- This part holds the lower idler sprocket of a lift chain at the foot of a hollow mast.
- Datum: the sprocket's axis, horizontal, where it crosses the chain's plane. The sprocket turns on a bearing of 12 mm bore, 18 mm wide, centred on that plane.
- The mast's front wall, 3 mm steel, has its inner face 54 mm ahead of the axis. The part goes in from below, and is then fixed from the wall's front.
- Room: 10 to 60 mm to one side of the chain's plane, 25 mm behind the axis, 45 mm above it.
- Worst load: the drive stalls while pulling the carriage down. Each of the two chain strands then pulls up with 1.4 kN, 2.8 kN in all.
- Dust and chain grease.
- Yearly need: 300.

The sprocket hangs on one side of its support, so the part has to be stiff and hold a thread for the axle bolt. A solid block does both: S235 flat bar of 56 x 25 mm, sawn 70 mm long, drilled, tapped and zinc-plated.

Its near face lies 17.5 mm from the chain's plane. That clears the chain and leaves room for a spacer behind the 18 mm bearing. An M12 thread runs through all 25 mm of width.

Two M8 holes, 32 mm apart and tapped 16 mm deep, take screws through the front wall. At stall the block bends with 2.8 kN x 54 mm = 151 N m. Its 25 x 56 section sees about 12 MPa, and the lower screw pulls with about 151/0.044 = 3.4 kN. The sideways offset of 30 mm adds 84 N m in the wall's plane, or 2.6 kN across each screw. With the direct 1.4 kN that makes about 3.0 kN, which M8 carries in shear even if the joint slips.

The model, in CadQuery:

```python
"""Idler block. About the idler's axis, as it stands in the mast."""

import math
import cadquery as cq

PITCH = {3: 0.5, 4: 0.7, 5: 0.8, 6: 1, 8: 1.25, 10: 1.5, 12: 1.75}
MAST_X0 = 85
MAST_T = 3
CHAIN_LINKS = 304
SPROCKET_X, SPROCKET_Z = 142, 1925
IDLER_BLOCK_Y, IDLER_BLOCK_W, IDLER_BLOCK_H = 30, 25, 56


def tan(degrees):
    return math.tan(math.radians(degrees))


def tapped(point, size, depth):
    """A blind tapped hole that goes along +x from a point, with its drilled run-out and the drill's point."""
    core, floor = (size - PITCH[size]) / 2, depth + 3 * PITCH[size]
    return (
        cq.Workplane("XY", origin=point)
        .polyline([(0, 0), (0, size / 2), (depth, size / 2), (depth, core), (floor, core), (floor + core * tan(31), 0)])
        .close()
        .revolve(360, (0, 0, 0), (1, 0, 0))
    )


SPROCKET_PITCH = 12.7  # chain pitch
SPROCKET_N = 15  # teeth
CHAIN_RUN = (CHAIN_LINKS - SPROCKET_N) / 2 * SPROCKET_PITCH
IDLER_Z = SPROCKET_Z - CHAIN_RUN
IDLER_BLOCK_SCREWS = [(IDLER_BLOCK_Y, IDLER_Z + z) for z in (-16, 16)]

front = MAST_X0 + MAST_T - SPROCKET_X
carrier = (
    cq.Workplane("XY", origin=(front, IDLER_BLOCK_Y, 0))
    .box(16 - front, IDLER_BLOCK_W, IDLER_BLOCK_H, centered=(False, True, True))
    .cut(cq.Workplane("XZ").circle(12 / 2).extrude(-2 * IDLER_BLOCK_Y))
)
for y, z in IDLER_BLOCK_SCREWS:
    carrier = carrier.cut(tapped((front, y, z - IDLER_Z), 8, 16))

result = carrier
```
